Three of these gears run in each stage of a small three-stage planetary reducer; a machine has two reducers, which makes 3,600 gears a year. Measured from the stage's axis, each gear turns on a hardened 4 mm pin at 8.25 mm radius. It meshes with a sun of 12 teeth, module 0.5, cut with a profile shift of +0.3, and with a fixed ring of 54 teeth, whose opening is cut to the form of a gear with a shift of -0.3. There are 6.3 mm between the flat faces on either side. In the last stage, at peak torque, each pin carries 202 N and each mesh 101 N. There the pin stands 5.7 mm out of its carrier's face, and the last 0.4 mm of it is chamfered. In the first stage the gear spins at about 2,200 rpm on its pin. It is packed in grease and sealed from dirt.

The sun and ring settle the tooth count: (54 - 12) / 2 = 21. A shift of -0.3 balances the sun's +0.3, so the centre distance stays at 8.25 mm.

The gear is 6 mm wide, which leaves 0.15 mm of float at each side. Turned from 16MnCr5 bar, hobbed and case-hardened, its teeth see about 101 / (5.5 x 0.5 x 0.28) = 131 MPa at the root, low for this steel. The bore is ground to 4.05 mm after hardening and runs straight on the pin. In the last stage float, chamfers and the pin's reach leave 5.7 - 0.4 - 0.15 - 0.2 = 4.95 mm of contact; 202 / (4 x 4.95) = 10.2 MPa is still low for hardened steel in grease, so there is no bush to fit in a gear of 11.2 mm diameter.

Tooth ends would scrape the faces beside them. The sides slope back from a 7 mm hub to 0.25 mm at the tips, so only the hub rubs.

The model, in build123d:

```python
"""Planet gear. The z axis is the gear's own, 8.25 mm from the stage's; the hub runs from z = 0 to z = 6."""

import math
from build123d import *

RUNNING = 0.05
MODULE = 0.5
PLANET_TEETH = 21
SHIFT = 0.3
BACKLASH = 0.05
FACE = 6
PLANET_PIN = 4
PLANET_HUB_R, PLANET_RELIEF = 3.5, 0.25  # a planet bears on its hub, and the ends of its teeth run free
PLANET_TIP_R = MODULE * (PLANET_TEETH / 2 + 1 - SHIFT)
PLANET_BORE = PLANET_PIN + RUNNING
PLANET = [(PLANET_BORE / 2, 0, 0.2), (PLANET_HUB_R, 0), (PLANET_TIP_R, PLANET_RELIEF), (PLANET_TIP_R, FACE - PLANET_RELIEF), (PLANET_HUB_R, FACE), (PLANET_BORE / 2, FACE, 0.2)]


def polar(r, angle):
    return (r * math.cos(math.radians(angle)), r * math.sin(math.radians(angle)))


def chamfered(section):
    """The corners of a section, each chamfer as two of them."""
    points = []
    for k, (r, z, *size) in enumerate(section):
        if not any(size):
            points.append((r, z))
            continue
        for other in (section[k - 1], section[(k + 1) % len(section)]):
            share = size[0] / math.dist((r, z), other[:2])
            points.append((r + (other[0] - r) * share, z + (other[1] - z) * share))
    return points


def half_section(section):
    with BuildSketch(Plane.XZ) as sketch:
        Polygon(*chamfered(section), align=None)
    return sketch.sketch


def tooth_flank(module, teeth, shift, backlash, root, tip):
    """Five (radius, half angle) points up an involute flank of 20 degrees."""
    pressure = math.radians(20)
    base = module * teeth / 2 * math.cos(pressure)
    half = (math.pi / 2 + 2 * shift * math.tan(pressure) - backlash / module) / teeth + math.tan(pressure) - pressure
    low = max(root, base)
    radii = [low + (tip - low) * k / 4 for k in range(5)]
    return [(r, math.degrees(half - math.tan(math.acos(base / r)) + math.acos(base / r))) for r in radii]


def gear_outline(module, teeth, shift, backlash, root, tip):
    """A spur gear with a tooth on +x. With a negative backlash it is the opening of a ring gear."""
    flank = tooth_flank(module, teeth, shift, backlash, root, tip)[::2]
    step, foot = 360 / teeth, flank[0][1]
    with BuildSketch() as sketch:
        with BuildLine():
            for at in (step * k for k in range(teeth)):
                for way in (-1, 1):
                    ThreePointArc(*[polar(r, at + way * a) for r, a in flank])
                    if flank[0][0] > root:
                        Line(polar(root, at + way * foot), polar(flank[0][0], at + way * foot))
                Line(polar(tip, at - flank[2][1]), polar(tip, at + flank[2][1]))
                Line(polar(root, at + foot), polar(root, at + step - foot))
        make_face()
    return sketch.sketch


def spur(teeth, shift):
    pitch_r = MODULE * teeth / 2
    return gear_outline(MODULE, teeth, shift, BACKLASH, pitch_r - MODULE * (1.25 - shift), pitch_r + MODULE * (1 + shift))


section = PLANET
teeth = PLANET_TEETH
shift = -SHIFT

with BuildPart() as gear:
    extrude(spur(teeth, shift), 2 * FACE, both=True)
    revolve(half_section(section), Axis.Z, mode=Mode.INTERSECT)

result = gear.part
```
